The innermost drive tube of a robot wrist ends in a socket that slides over a splined shaft, and this bush is that socket.

It has to meet the following:
- Tube: 20 outside, bore reamed to 16 for 38 mm from its end. A 4 mm cross hole for a pin goes through both walls, 29 mm from that end.
- Shaft: involute spline, module 0.5, 22 teeth, 12 over the tips, 18 long. Its full spline starts 5 mm inside the tube's end, and the shaft reaches 23 mm in.
- Peak torque 8 N m in both directions, at up to 2,700 rpm. The bush may not turn or creep in the tube.
- The joint is plugged together blind when the wrist is fitted, and slides a little in grease.

Yearly need: 450.

There are only 2 mm of wall between a 12 mm spline and a 16 mm bore, so the teeth must be small and the steel hard. With half of the 22 teeth bearing, 8,000 / (11 x 0.75 x 18 x 5.6) gives about 10 MPa on the flanks, which is low for a hardened, greased spline.

I turn the bush from 16MnCr5, 35 long, and make it open at both ends, so a broach can be pulled right through. The front end is then case-hardened and the outside ground to 16.03, a press fit in the tube. A chamfer of 1 mm at the mouth helps the shaft to find its way in.

A press fit on so thin a wall shouldn't carry reversing torque alone. A 4 mm cross hole, 6 mm from the rear end, takes a pin. It lies 4 mm behind the end of the shaft.

The part in CadQuery (millimetres):

```python
"""Spline bush. It is broached right through, then pressed into the innermost drive tube and pinned.

z runs along the tube toward its end. The bush's front is flush with that end, at z = 566; its rear is at z = 531.
"""

import math
import cadquery as cq

FOREARM = 820
TIGHT = 0.03
SPLINE_MODULE, SPLINE_PLAY, SPLINE_FLANK = 0.5, 0.03, 0.75  # involute splines, centred on their tips and greased
HOB_RUN_OUT = 8


def polar(radius, angle):
    return radius * math.cos(math.radians(angle)), radius * math.sin(math.radians(angle))


def flank(module, teeth, backlash, count=5):
    """Points (radius, angle from the tooth's middle) up a 20 degree involute flank."""
    pitch, pressure = module * teeth / 2, math.radians(20)
    base = pitch * math.cos(pressure)
    low = max(base, pitch - 1.25 * module)
    half = (math.pi * module - 2 * backlash) / (4 * pitch) + math.tan(pressure) - pressure
    radii = [low + (pitch + module - low) * (k / (count - 1)) ** 1.5 for k in range(count)]
    return [(r, math.degrees(half - math.tan(math.acos(base / r)) + math.acos(base / r))) for r in radii]


def spline_teeth(d):
    return round(d / SPLINE_MODULE) - 2


def spline_bore(d):
    return d - 2 * SPLINE_FLANK


def hub_spline(d):
    """The outline that is broached in a hub for a splined shaft of diameter d."""
    teeth = spline_teeth(d)
    side = flank(SPLINE_MODULE, teeth, 0, 3)
    return [polar(r + SPLINE_PLAY, 360 * k / teeth + hand * a) for k in range(teeth) for hand in (-1, 1) for r, a in side[::-hand]]


APEX = {"A6": -205}  # where the cross shafts meet the drive shafts
END_FLOAT = 3
STUB_D = 12
STUB_SPLINE = (-72, -54)
COLLAR_Z = STUB_SPLINE[1] + HOB_RUN_OUT
A6_FRONT = FOREARM + APEX["A6"] + COLLAR_Z - END_FLOAT
BUSH_SEAT_D = 16
BUSH_REAR = A6_FRONT - 35
BUSH_PIN_D = 4

bush = (
    cq.Workplane("XY", origin=(0, 0, BUSH_REAR))
    .circle((BUSH_SEAT_D + TIGHT) / 2)
    .extrude(A6_FRONT - BUSH_REAR)
    .edges("%CIRCLE")
    .chamfer(0.5)
    .faces(">Z")
    .workplane()
    .hole(spline_bore(STUB_D))
    .edges(cq.selectors.RadiusNthSelector(0))
    .chamfer(1)
)

broach = (
    cq.Workplane("XY", origin=(0, 0, BUSH_REAR))
    .polyline(hub_spline(STUB_D))
    .close()
    .extrude(A6_FRONT - BUSH_REAR)
)

pin_hole = (
    cq.Workplane("YZ", origin=(0, 0, BUSH_REAR + 6))
    .circle(BUSH_PIN_D / 2)
    .extrude(10, both=True)
)

result = bush.cut(broach).cut(pin_hole)
```
